A servo's gear wheel has to turn round a fixed post that rises through its middle, and pass its torque to a pinion above the post. Heights in mm are from the wheel's underside.

- Post: 5.8 across, top at z 2.9, with a 4 mm bush standing to z 3.1
- Pinion above: 11 teeth of module 0.3, shift +0.5, with its tips ground to 3.7 from z 3.1 to 5.6; it must be gripped without slip
- Driving pinion: module 0.3, 11 teeth, shift +0.5, at 8.7 centres, full teeth from z −0.3 to 1.6; ratio 47:11
- On the driving pinion's axis, a 5.8 gear starts at z 1.9 and a 14.4 wheel at z 6.1
- Another wheel lies below, its top at z −0.3
- Stall torque 0.20 N m; 2,500 rpm; greased
- 20,000 needed a year

The post stands where a normal hub would be, so this wheel becomes a cup: teeth at the bottom, grip at the top.

The 47 teeth, shifted −0.5, are 14.4 mm across and reach under the neighbouring gear. Their face is therefore 1.5 mm and ends below it. Above them, an 8 mm drum rises to 5.6 mm and clears that gear by 1.8 mm.

A 6.4 mm bore, 3.4 mm deep, leaves 0.3 mm round the post and 0.3 mm over its bush. The last 2.2 mm of the drum holds a star-shaped hole, broached to the pinion's own teeth and 0.02 mm tight on their tips. At stall its flanks carry about 14 MPa.

The part is turned and bored from 16MnCr5 bar, broached, hobbed and case-hardened. The hard case guards its teeth against wear at up to 2,500 rpm.

CAD program (FreeCAD, mm):

```python
"""Second wheel."""

import math
import FreeCAD as App
import Part
from FreeCAD import Vector


class Gear:
    def __init__(self, module, teeth, shift, addendum, backlash):
        self.module = module
        self.teeth = teeth
        self.shift = shift
        self.addendum = addendum
        self.backlash = backlash


SECOND_WHEEL = Gear(0.3, 47, -0.5, 1, 0.05)
SECOND_PINION = Gear(0.3, 11, 0.5, 0.9, 0.02)
PRESSURE_ANGLE = 20


def tip_d(gear):
    return gear.module * (gear.teeth + 2 * (gear.addendum + gear.shift))


def root_d(gear):
    return gear.module * (gear.teeth - 2.5 + 2 * gear.shift)


SECOND_Z = 29.6
SECOND_STUB_D = 3.7
SECOND_STUB_L = 2.5
SECOND_FACE = 1.5
STUB_PRESS = 0.02  # a wheel's star is centred and gripped by the ground tips of the stub teeth
SECOND_PILOT = 2.95
SECOND_WHEEL_Z, DRUM_D, DRUM_BORE, DRUM_DEPTH = 26.5, 8, 6.4, 3.4  # the stepped gear's drum covers the post
DRUM_H = SECOND_Z + SECOND_STUB_L - SECOND_WHEEL_Z


def polar(r, degrees):
    return Vector(r * math.cos(math.radians(degrees)), r * math.sin(math.radians(degrees)), 0)


def teeth(gear, outer=None, inner=None):
    """Involute teeth between the diameters inner and outer, one of them on +X."""
    top, foot, pressure = (outer or tip_d(gear)) / 2, (inner or root_d(gear)) / 2, math.radians(PRESSURE_ANGLE)
    pitch_d = gear.module * gear.teeth
    base = pitch_d / 2 * math.cos(pressure)
    thickness = gear.module * (math.pi / 2 + 2 * gear.shift * math.tan(pressure)) - gear.backlash

    def half(r):
        roll = math.acos(min(base / r, 1))
        return math.degrees(thickness / pitch_d + math.tan(pressure) - pressure - math.tan(roll) + roll)

    start, step, edges = max(base, foot), 360 / gear.teeth, []
    flank = (start, (start + top) / 2, top)
    for at in (k * step for k in range(gear.teeth)):
        if start > foot:
            edges.append(Part.LineSegment(*(polar(r, at - half(r)) for r in (foot, start))).toShape())
        edges.append(Part.Arc(*(polar(r, at - half(r)) for r in flank)).toShape())
        edges.append(Part.Arc(*(polar(top, at + side * half(top)) for side in (-1, 0, 1))).toShape())
        edges.append(Part.Arc(*(polar(r, at + half(r)) for r in reversed(flank))).toShape())
        if start > foot:
            edges.append(Part.LineSegment(*(polar(r, at + half(r)) for r in (start, foot))).toShape())
        edges.append(Part.Arc(*(polar(foot, at + turn) for turn in (half(foot), step / 2, step - half(foot)))).toShape())
    return Part.Face(Part.Wire(edges))


def star(gear, stub_d, pilot):
    """The broached hole that grips a pinion's stub teeth."""
    return teeth(gear, stub_d - STUB_PRESS, pilot)


part = teeth(SECOND_WHEEL).extrude(Vector(0, 0, SECOND_FACE))
part = part.fuse(Part.makeCylinder(DRUM_D / 2, DRUM_H)).removeSplitter()
part = part.cut(Part.makeCylinder(DRUM_BORE / 2, DRUM_DEPTH))
part = part.cut(star(SECOND_PINION, SECOND_STUB_D, SECOND_PILOT).extrude(Vector(0, 0, DRUM_H)))

result = part.removeSplitter()
Part.show(result)
```
